Under the cockpit of a moving simulator cabin run two girders, 220 mm to each side of the middle, that carry payload to the floor frame. Take the frame's top as height zero and the cabin's centre as length zero. At each end the girder meets an upper beam from 0 to −40 mm and a lower one from −235 to −275 mm. Their faces stand at −768 and +940 mm. Cross members 60 mm wide and 80 mm high join its outer side at −350 and +120 mm, flush with the top, and a 5 mm floor sheet lies on it. Nothing may hang below −275 mm. The worst load is 26 kN at mid-span, when the cabin runs into its end stops with 2,000 kg aboard. Fitters reach in around it. The frame is aluminium and welded. Four a year.

The two frame levels allow a depth of 275 mm, and using all of it keeps the chords light. I cut the whole girder from one 15 mm plate of 6061-T6, since a truss built from bars would need dozens of welds for four pieces a year.

It is 1,708 mm long, with 45 mm chords and 14 triangular windows in eight bays. The worst load gives 26 × 1.708 / 4 = 11.1 kN m. Over 230 mm between chord centres that is 48 kN, or 72 MPa on 45 × 15 mm. This leaves room for the strength that 6061 loses beside a weld.

Diagonals and posts are 34 mm wide. Each end stays solid for 107 mm, where the frame beams are welded on. The second and the fifth bay, counted from the −768 mm end, have no window under the upper chord, so that the cross members land wholly on metal. They are 80 mm high and the chord is 45 mm, so with a window there 35 mm of one side wall at −350 mm and 30 mm at +120 mm would have nothing to be welded to. The lower windows of these bays begin 10 mm below the cross members, which leaves room for the weld. Window corners have a 10 mm radius against cracks. The router breaks all edges by 0.3 mm, because hands reach through.

The model, in CadQuery:

```python
"""Long joist. It carries payload to the floor frame's upper level, the deck, and to its lower one, the keel.

x runs along the girder from the cabin's centre, y is up, and z goes through the plate. The frame's top lies at y = -365 here, not at zero.
"""

import math
import cadquery as cq


def spun(point, angle):
    x, y = point
    c, s = math.cos(math.radians(angle)), math.sin(math.radians(angle))
    return cq.Vector(x * c - y * s, x * s + y * c)


EDGE_BREAK = 0.3  # the chamfer on cut edges that a hand meets
FRAME_W = 80  # box tube: width
DECK_TOP = -365
KEEL_LOW = -640
DECK_A = (1460, 90)  # a corner of the floor frame, on its beams' centre lines
DECK_R = spun(DECK_A, -60).x
BEAM_WEB = 34
WINDOW_R = 10
NOSE_BEAM_Y = 980
CROSS_JOIST_X = (-350, 120)  # middles of the cross members, which are higher than the upper chord and need solid plate behind them
JOIST_T, JOIST_CHORD, JOIST_POST, JOIST_BAYS = 15, 45, 90, 8  # plate thickness, chord height, from an end to the first post's middle, number of bays


def window(points, bar):
    """A rounded window between bars that lie on a triangle's sides."""
    return (
        cq.Workplane("XY", origin=(0, 0, -JOIST_T / 2))
        .polyline(points)
        .close()
        .offset2D(-bar / 2, "intersection")
        .extrude(JOIST_T)
        .edges("|Z")
        .fillet(WINDOW_R)
    )


FRAME_IN = FRAME_W / 2
JOIST_FROM, JOIST_TO = FRAME_IN - DECK_R, NOSE_BEAM_Y - FRAME_IN

low, top = KEEL_LOW + JOIST_CHORD - BEAM_WEB / 2, DECK_TOP - JOIST_CHORD + BEAM_WEB / 2
bay = (JOIST_TO - JOIST_FROM - 2 * JOIST_POST) / JOIST_BAYS
joist = (
    cq.Workplane("XY", origin=(0, 0, -JOIST_T / 2))
    .moveTo(JOIST_FROM, KEEL_LOW)
    .rect(JOIST_TO - JOIST_FROM, DECK_TOP - KEEL_LOW, centered=False)
    .extrude(JOIST_T)
)
for k in range(JOIST_BAYS):
    near, far = (JOIST_FROM + JOIST_POST + n * bay for n in (k, k + 1))
    first, second = (top, low) if k % 2 == 0 else (low, top)
    crossed = any(near < x < far for x in CROSS_JOIST_X)  # such a bay has no window under the upper chord
    if second == low or not crossed:
        joist = joist.cut(window([(near, first), (near, second), (far, second)], BEAM_WEB))
    if first == low or not crossed:
        joist = joist.cut(window([(near, first), (far, first), (far, second)], BEAM_WEB))

result = joist.faces("|Z").edges().chamfer(EDGE_BREAK)
```
